Each suction cup of a carton gripper hangs on a spring stem, and each stem needs a mount under an aluminium rail.

The rail is 20 mm wide and has a 6 mm slot down the middle of its underside, which takes M4 slot nuts anywhere along it. The stem has an M8 thread, 8 mm long, and points straight down from the rail's centre line. Just below its thread it has a hexagon of 16 mm across flats, which a spanner must reach.

The cup lets go at 79 N of pull, so the mount never sees more than that downward. Users slide the mounts to fit other cartons, with a hex key from below. Nothing may stick out past the rail's sides, where it would catch neighbouring cartons. Four per gripper come to 4,000 a year, in a dry, dusty hall.

A flat bar under the rail is enough: a thread in the middle for the stem and a screw on each side of it. It is laser-cut from 6061-T6 plate, tapped in a jig, tumbled and anodised.

The thickness is 8 mm, equal to the stem's thread. M8 gets 6.4 turns, and the stem ends level with the top, so it doesn't push against the rail.

The width is 20 mm, the same as the rail's, so nothing stands out at the sides. The screw holes are 22 mm from the middle. This leaves about 8 mm between the stem's hexagon and the screws' washers, room for both tools. The length of 64 mm puts 10 mm beyond each hole.

At the threaded hole 12 mm of width remains. A pull of 79 N between screws 44 mm apart gives 79 x 44 / 4 / 128 = 7 MPa, so the thread sets the thickness and not the bending.

The model, in FreeCAD:

```python
"""Cup holder."""

import FreeCAD as App
import Part
from FreeCAD import Vector

CLEAR = {3: 3.4, 4: 4.5, 5: 5.5, 6: 6.6, 8: 9, 10: 11, 12: 13.5, 16: 18}


def oblong(x0, x1, y0, y1, r, height):
    block = Part.makeBox(x1 - x0, y1 - y0, height, Vector(x0, y0, 0))
    uprights = [e for e in block.Edges if e.BoundBox.ZLength > height / 2]
    return block.makeFillet(r, uprights)


HOLDER_T = 8
CUP_HOLDER, HOLDER_SCREWS = (-32, 32, -10, 10, 3), [(-22, 0), (22, 0)]

holder = oblong(*CUP_HOLDER, HOLDER_T)

# stem
stem = Part.makeCylinder(8 / 2, HOLDER_T + 3, Vector(0, 0, -3))

# screw holes
screw_holes = [Part.makeCylinder(CLEAR[4] / 2, HOLDER_T + 1, Vector(x, y, -1)) for x, y in HOLDER_SCREWS]

holder = holder.cut([stem] + screw_holes)

result = holder
Part.show(result)
```
